This bracket holds the right end of a cable lacing bar off a 19-inch rack post. Datum: x outboard from the bar's end face, y out from the post face, z up from the panel's lower edge.

- Rack: two M6 screws at x = 13.55, z = 5.95 and 37.7. The panel ends at x = 22.3, z = 43.65.
- Bar: its flat end, 26 mm wide in y, lies on x = 0. The whole bar is 30 mm wide and reaches from z = 0 to 18. It has two M4 threads at z = 7, 14 mm apart in y. Its centre must be settable from y = 25 to 81 in 14 mm steps.
- Screws: M4 × 6, heads 7 mm across and 2.6 mm high. The thread is 3.2 mm deep and must be filled.
- Turned round, the bracket reaches between the posts; the post edge is then at x = 6.

Loads: 50 N down at y = 96; 25 N along x, with the bar keeping its end square. Keep the space above the bar open for cords leaving sideways when it is farthest out. Dry room, handled edges. 4,000 a year, plus 4,000 of the opposite hand.

The two loads set the thickness. The downward one puts about 110 MPa in the flange. For the sideways one, from flange to first screw is 72 mm at the deepest setting, so the moment is 25 × 36 = 900 N mm. Through a screw hole the arm is 13.2 × 2 mm: 102 MPa, under the 140 MPa I count on from DC01 steel. Two millimetres also leaves the M4 × 6 screw enough length to fill its thread, and its head stops at x = 4.6, inside the post edge.

The piece is an L with one bend. Six 4.8 mm holes at 14 mm pitch, from y = 18 to 88, give the five settings. The rack slots are 7 × 10 mm, for play across the rack. The arm is full height at the bend, close to both rack screws, then falls to 18 mm at y = 64, just before the bar at its deepest setting. That clears the space for cords.

I laser cut it, since a die would hardly pay at this number, and the same blank bent the other way makes the opposite hand. Exposed corners are rounded, then it is tumbled and powder coated.

CAD program (FreeCAD, mm):

```python
"""Right ear."""

import FreeCAD as App
import Part
from FreeCAD import Vector

T = 2
BEND_R = 1.5
OUTER_R = BEND_R + T
PANEL_W = 482.6
PANEL_H = 43.65
RACK_PITCH_X = 465.1
RACK_PITCH_Z = 31.75
RACK_SLOT_L = 10
RACK_SLOT_W = 7
BAR_L = 438  # 447.6 over arms, screw heads and coat, 448.7 at most: it passes the 450 between EIA-310 posts
BAR_W = 30
BAR_H = 18
DEPTH = 96
HOLES = 6
HOLE_PITCH = 14
HOLE_D = 4.8
HOLE_Z = 7
TRAVEL = (HOLES - 2) * HOLE_PITCH
BAR_Y = DEPTH - BAR_W / 2
HOLE_YS = [BAR_Y - TRAVEL + (i - 0.5) * HOLE_PITCH for i in range(HOLES)]
ARM_L = DEPTH - T
KNEE_Y = 64
KNEE_R = 2
TIP_R = 1
FLANGE_R = 2
FLANGE_W = (PANEL_W - BAR_L) / 2
RACK_SLOT_X = (RACK_PITCH_X - BAR_L) / 2


def prism(points, direction):
    return Part.Face(Part.makePolygon(points + points[:1])).extrude(direction)


def edge_at(shape, midpoint):
    return min(shape.Edges, key=lambda e: e.CenterOfMass.distanceToPoint(midpoint))


def slot(x, z):
    r = RACK_SLOT_W / 2
    d = RACK_SLOT_L / 2 - r
    a, b = Vector(x - d, 0, z - r), Vector(x + d, 0, z - r)
    c, e = Vector(x + d, 0, z + r), Vector(x - d, 0, z + r)
    outline = [
        Part.LineSegment(a, b),
        Part.Arc(b, Vector(x + d + r, 0, z), c),
        Part.LineSegment(c, e),
        Part.Arc(e, Vector(x - d - r, 0, z), a),
    ]
    wire = Part.Wire([curve.toShape() for curve in outline])
    return Part.Face(wire).extrude(Vector(0, T, 0))


# Rack flange along x, arm along y
profile = [(0, 0), (FLANGE_W, 0), (FLANGE_W, T), (T, T), (T, ARM_L), (0, ARM_L)]
ear = prism([Vector(x, y, 0) for x, y in profile], Vector(0, 0, PANEL_H))
ear = ear.makeFillet(OUTER_R, [edge_at(ear, Vector(0, 0, PANEL_H / 2))])
ear = ear.makeFillet(BEND_R, [edge_at(ear, Vector(T, T, PANEL_H / 2))])

# The arm falls to the height of the bar, and carries the depth holes
profile = [(OUTER_R, PANEL_H), (KNEE_Y, BAR_H), (ARM_L, BAR_H), (ARM_L, PANEL_H)]
cutaway = prism([Vector(0, y, z) for y, z in profile], Vector(T, 0, 0))
holes = [
    Part.makeCylinder(HOLE_D / 2, T, Vector(0, y, HOLE_Z), Vector(1, 0, 0))
    for y in HOLE_YS
]
ear = ear.cut(cutaway)
ear = ear.makeFillet(KNEE_R, [edge_at(ear, Vector(T / 2, KNEE_Y, BAR_H))])
ear = ear.cut(holes)

# Slots on the outer holes of one EIA-310 rack unit
slots = [
    slot(RACK_SLOT_X, PANEL_H / 2 + side * RACK_PITCH_Z / 2)
    for side in (-1, 1)
]
ear = ear.cut(slots)

ear = ear.makeFillet(
    FLANGE_R, [edge_at(ear, Vector(FLANGE_W, T / 2, z)) for z in (0, PANEL_H)]
)
ear = ear.makeFillet(
    TIP_R, [edge_at(ear, Vector(T / 2, ARM_L, z)) for z in (0, BAR_H)]
)

result = ear
Part.show(result)
```
